We need a clip that presses an aluminium braid onto the live end of a furnace heating rod. The rod is 16 mm across. One ply of the braid loops round it, 19 mm over the outside and 20 mm wide, with its middle 15 mm from the rod's end. The braid's 3 mm thick tail leaves the loop square to the rod.

Aim for 90 N from each gripping side, and keep at least 80% of it if the braid settles by 0.3 mm. The joint carries up to 27 A, and I estimate that it runs at 220 to 310 °C.

Nothing may pass the rod's end, because a ceramic stop can touch it there. Opposite the tail, a ceramic tube lies 17.5 mm from the rod's axis. Rods are changed on the bench with hand tools. We use 720 clips a year.

The hard part is a steady squeeze at 310 °C on soft braid that settles. I use 17-7PH stainless spring strip, 0.76 mm thick, which is listed under its close relative 17-4PH. It is cut and formed soft, because the necks bend to only 1.7 mm inside, and is then age-hardened.

A back and two short jaws grip the loop. Between them, a bow of 6 mm inside radius on each side does the springing. The bows are centred 17 mm from the rod's axis, so they run cooler than the contact. I estimate 2.2 mm of spring travel at 90 N, so settling by 0.3 mm loses 0.3 / 2.2 = 14%. The bows would then see some 720 MPa; both figures are still to be tested.

The strip is 25 mm wide. It covers the braid and ends 2.5 mm short of the rod's end. The mouth clears the tail by 3.6 mm on each side, and its turned-out ears let pliers spread the clip. The shape is drawn as fitted; it is formed tighter.

The model, in FreeCAD:

```python
"""Rod clip. A back and two jaws squeeze the braid's loop on its rod, sprung by a bow at each side; pliers spread the ears to slide it on."""

import FreeCAD as App
import Part
from FreeCAD import Vector
from math import acos, asin, copysign, degrees, radians, sin

ROD_D = 16
BRAID_T = 3
LOOP_R = (ROD_D + BRAID_T) / 2  # the braid is doubled, and one of its two plies goes round the rod
CLIP_T, CLIP_W, CLIP_GRIP, CLIP_MOUTH = 0.76, 25, 0.1, 80
CLIP_BOW_Y, CLIP_BOW_R, CLIP_NECK_R = 17, 6, 2.5  # its two bows stand off the rod, and run 50 to 100 C cooler
CLIP_EAR, CLIP_EAR_TURN = 4, 60


def clip_arcs():
    """(radius, turn) of the arcs of a clip's gripping side, from the middle of its back: back, neck, bow, neck, jaw, ear."""
    r = LOOP_R - CLIP_GRIP
    to_rod, to_bow = r + CLIP_NECK_R, CLIP_BOW_R + CLIP_NECK_R
    at_rod = degrees(acos((to_rod ** 2 + CLIP_BOW_Y ** 2 - to_bow ** 2) / (2 * to_rod * CLIP_BOW_Y)))
    at_bow = degrees(asin(to_rod * sin(radians(at_rod)) / to_bow))
    neck = (CLIP_NECK_R, at_rod + at_bow - 180)
    return [(r, 90 - at_rod), neck, (CLIP_BOW_R, 360 - 2 * at_bow), neck, (r, 90 - at_rod - CLIP_MOUTH / 2), (CLIP_NECK_R, -CLIP_EAR_TURN)]


def turned(v, angle):
    return App.Rotation(Vector(0, 0, 1), angle).multVec(v)


def arc_edge(centre, start, angle):
    arm = start - centre
    return Part.Arc(start, centre + turned(arm, angle / 2), centre + turned(arm, angle)).toShape()


edges = []
for side in (-1, 1):
    spot, heading = Vector(CLIP_GRIP - LOOP_R, 0, 0), Vector(0, -side, 0)
    outward = Vector(-1, 0, 0)  # from the gripping side to the outer side
    gripping, outer = [], []
    for r, turn in clip_arcs():
        centre = spot - outward * copysign(r, turn)
        angle = side * turn
        gripping.append(arc_edge(centre, spot, angle))
        outer.append(arc_edge(centre, spot + outward * CLIP_T, angle))
        spot = centre + turned(spot - centre, angle)
        heading, outward = turned(heading, angle), turned(outward, angle)
    tip = spot + heading * CLIP_EAR
    ear = Part.makePolygon([spot, tip, tip + outward * CLIP_T, spot + outward * CLIP_T]).Edges
    edges += (gripping + ear + outer[::-1])[::side]  # one way round the whole outline

profile = Part.Face(Part.Wire(edges))
profile.translate(Vector(0, 0, -CLIP_W / 2))

result = profile.extrude(Vector(0, 0, CLIP_W)).removeSplitter()
Part.show(result)
```
